Drive wheel for the track of a small radio-controlled vehicle. It turns round the end of a fixed drum. Datum: the drum's outer end face; inboard is toward the vehicle.

- Ball bearing 20 x 27 x 4 mm on the drum, 5.5 to 9.5 mm inboard. The drum is 20 mm across there and no larger further out.
- Motor shaft: 3 mm, 2.5 mm over its flat, reaching 7 mm outboard.
- Track: slots 7 mm wide and 3.4 mm long at 6.70 mm pitch, centred 6 mm inboard; web 1 mm thick. The loop is laid out for 15 teeth.
- The track's guide horns start 15.4 mm inboard and need a free path.
- A key can pass through the track 5 mm outboard of the datum.
- Torque 0.14 N m stalled. Belt pull 21 N, plus knocks of 18 N, which the motor shaft must not carry.
- 40 a year, for use on snow and carpet.

The shaft should see little but torque, so the wheel becomes a cup that hangs on the drum's bearing. Fifteen teeth at 6.70 mm give a 16 mm pitch radius; less half the web, the rim is 31 mm across.

PETG is tough enough for the teeth and prints well in small numbers. The part prints on its open end, with supports under teeth and cup floor. The bearing's seat is then bored to 27.1 mm, which leaves a film for glue.

The teeth are 6 mm wide and centred 1.5 mm from the bearing's middle, so belt pull hardly tips the wheel. They are 2.9 mm thick at the root, for 0.25 mm of play each way in the slots, and their tips are tapered. The rim ends 15 mm inboard, short of the guide horns.

Outboard, a 15 mm hub has a flatted bore and a trapped M3 nut. Its set screw presses on the shaft's flat, in line with the key's way through the track.

The model, in build123d:

```python
"""Sprocket. z = 0 is the rim's inboard end and z points outboard; the drum's end face is at z = 15.

Constants that end in _Y are measured outboard from the vehicle's middle, where the drum's end face is at 62.
"""

import math
from build123d import *

PUSH = 0.2
LEAD = 0.4
M3_CLEAR = 3.4
NUT_AF = 5.5
NUT_H = 2.4
TEETH = 15
PITCH_R = 16
BELT_W = 62
BELT_Y = 25
WEB = 1
BELT_ROWS = (11, 21, 31)
GUIDE_Y = 45
GUIDE_D = 3.2
GUIDE_PLAY = 0.4
WHEEL_R, WHEEL_W, WHEEL_Y = PITCH_R - WEB / 2, 12, GUIDE_Y + GUIDE_D / 2 + GUIDE_PLAY
RIM_T = 1
TOOTH_H, TOOTH_ROOT, TOOTH_TIP, TOOTH_W, TOOTH_CHAMFER = 3.2, 2.9, 1.2, 6, 1
SPROCKET_HUB_D = 15
SET_SCREW_Y = BELT_Y + BELT_W / 2 + BELT_ROWS[0]
SET_NUT_R = 2.8
SHAFT_D = 3
SHAFT_FLAT = 1
DRUM_END_Y = 62
NOSE_BEARING, NOSE_RACES, NOSE_BEARING_Y = (20, 27, 4), (22.2, 24.8), 52.5  # bearing 6704 on the drum, under the sprocket's teeth
CUP_SEAT_D = 27.1
CUP_PLAY, CUP_T = 0.5, 1.2  # the sprocket is a cup over the drum's end
UP = (Align.CENTER, Align.CENTER, Align.MIN)
CUT = Mode.SUBTRACT


def side_plane(y):
    """Sketched in x and z; its normal points to -y."""
    return Plane.XZ.offset(-y)


def outline(plane, corners, radius=0):
    with BuildSketch(plane) as sketch:
        with BuildLine():
            Polyline(*corners, close=True)
        make_face()
        if radius:
            fillet(sketch.vertices(), radius)
    return sketch.sketch


def turned(corners, mode=Mode.ADD):
    """A profile of (radius, z), revolved about z."""
    revolve(outline(Plane.XZ, corners), Axis.Z, mode=mode)


def add_teeth():
    """Their flanks are upright through the web, and their tips lead into its slots both ways."""
    flank = [(-RIM_T / 2, TOOTH_ROOT / 2), (WEB, TOOTH_ROOT / 2), (TOOTH_H, TOOTH_TIP / 2)]
    with BuildPart(mode=Mode.PRIVATE) as tooth:
        extrude(outline(Plane.XY, flank + [(x, -y) for x, y in flank[::-1]]), TOOTH_W, dir=(0, 0, -1))
        chamfer(tooth.edges().filter_by(Axis.Y).group_by(Axis.X)[-1], TOOTH_CHAMFER)
    with Locations((0, 0, WHEEL_W)), PolarLocations(WHEEL_R, TEETH, 90):
        add(tooth.part)


seat, seat_z = CUP_SEAT_D / 2, NOSE_BEARING_Y - WHEEL_Y
shoulder, cup = seat_z + NOSE_BEARING[2], NOSE_BEARING[0] / 2 + CUP_PLAY
floor, screw_z = DRUM_END_Y + CUP_PLAY - WHEEL_Y, SET_SCREW_Y - WHEEL_Y
land, end = NOSE_RACES[1] / 2, screw_z + (NUT_AF + PUSH) / math.sqrt(3)
with BuildPart() as sprocket:
    turned([(WHEEL_R - RIM_T, 0), (WHEEL_R, 0), (WHEEL_R, WHEEL_W), (cup + CUP_T, WHEEL_W), (cup + CUP_T, floor + CUP_T),
            (SPROCKET_HUB_D / 2, floor + CUP_T), (SPROCKET_HUB_D / 2, end), (0, end), (0, floor), (cup, floor), (cup, shoulder + land - cup),
            (land, shoulder), (seat, shoulder), (seat, seat_z), (WHEEL_R - RIM_T, seat_z - 2 * RIM_T)])
    add_teeth()
    with BuildSketch(Plane.XY.offset(floor)):  # N20 shaft: 3 mm, 2.5 over the flat
        Circle((SHAFT_D + PUSH / 2) / 2)
        with Locations((0, SHAFT_FLAT + PUSH / 4)):
            Rectangle(SHAFT_D, SHAFT_D, align=(Align.CENTER, Align.MIN), mode=CUT)
    extrude(amount=end - floor, mode=CUT)
    with Locations((0, 0, floor)):
        Cone(SHAFT_D / 2 + LEAD, SHAFT_FLAT, SHAFT_D / 2 + LEAD - SHAFT_FLAT, align=UP, mode=CUT)
    with BuildSketch(side_plane(SET_NUT_R)), Locations((0, screw_z)):  # nut trap, open to the hub's end
        RegularPolygon((NUT_AF + PUSH) / 2, 6, major_radius=False, rotation=90)
        Rectangle(NUT_AF + PUSH, NUT_AF, align=(Align.CENTER, Align.MIN))
    extrude(amount=-NUT_H - PUSH, mode=CUT)
    with BuildSketch(Plane.XZ), Locations((0, screw_z)):
        Circle(M3_CLEAR / 2)
    extrude(amount=-SPROCKET_HUB_D, mode=CUT)

result = sprocket.part
```
